Behind the stem seal of a small air cylinder we need a retainer that also serves as the piston's front stop. Take the floor of the 11.96 mm bore as zero.

Ahead of the floor is a 9.485 mm seat, 7.6 deep, whose mouth flares to 10.1. The seal sits at its far end and needs 2.8 of that depth. A 6.37 mm steel stem passes through and can stray 0.08 sideways or vertically; a separate guide carries it, and the retainer mustn't take that load. Behind the floor, an air hole opens into the bore from 1.8 onward and must stay clear.

The piston's rubber ring, 10.6 outside and 6.5 inside, strikes it with up to 820 N each stroke. Air is up to 10 bar, greased. The hire firm's workshop must get the retainer out whole from the rear to renew the seal. 2,000 a year.

Acetal takes the blows quietly and won't score the stem if they ever touch. I turn it from 1/2 in rod, with seat, shoulder and bore in one chucking.

The body is 9.56 across, 0.075 tight in its seat, and 4.8 long, which leaves the seal its 2.8. A tapered nose starts it straight. The press fit closes the 6.75 bore to about 6.67, so the stem keeps 0.15 all round. That covers 0.08 in both directions at once, which makes 0.11 toward a corner. A 6.65 bore would close to about 6.57 and leave 0.1: enough for either direction alone, but toward a corner the stem would bear on the retainer, by 0.01.

The flange is 11.7 across and 1.8 thick, ending just where the air hole begins. It rests on the floor outside the flared mouth, on some 27 mm². At 820 N that is 30 MPa, acceptable for acetal but worth a life test.

A groove 7.4 across and 1.1 wide inside the bore holds grease. It also lets a collet puller grip the piece and draw it out whole.

The model, in FreeCAD:

```python
"""Rod bushing. Origin: under the flange."""

import FreeCAD as App
import Part
from FreeCAD import Vector

LEAD = 0.3  # chamfer at the seal end of the bore
BUSH_OD, BUSH_ID, BUSH_L = 9.56, 6.75, 4.8  # 0.075 tight in its seat, which closes the bore to 6.67: the stem's guide bears first
BUSH_NOSE, BUSH_NOSE_L = 0.2, 0.75
FLANGE_D, FLANGE_T = 11.7, 1.8
PULLER_D, PULLER_W, PULLER_AT = 7.4, 1.1, 1.5  # groove in the bore: it holds grease, and a collet puller draws the bushing by it for a new seal

r = BUSH_OD / 2
points = [
    Vector(BUSH_ID / 2, 0, FLANGE_T),
    Vector(BUSH_ID / 2, 0, LEAD - BUSH_L),
    Vector(BUSH_ID / 2 + LEAD, 0, -BUSH_L),
    Vector(r - BUSH_NOSE, 0, -BUSH_L),
    Vector(r, 0, BUSH_NOSE_L - BUSH_L),
    Vector(r, 0, 0),
    Vector(FLANGE_D / 2, 0, 0),
    Vector(FLANGE_D / 2, 0, FLANGE_T),
]
profile = Part.Face(Part.makePolygon(points + points[:1]))
bushing = profile.revolve(Vector(0, 0, 0), Vector(0, 0, 1), 360)
bushing = bushing.cut(Part.makeCylinder(PULLER_D / 2, PULLER_W, Vector(0, 0, -PULLER_AT - PULLER_W)))

result = bushing
Part.show(result)
```
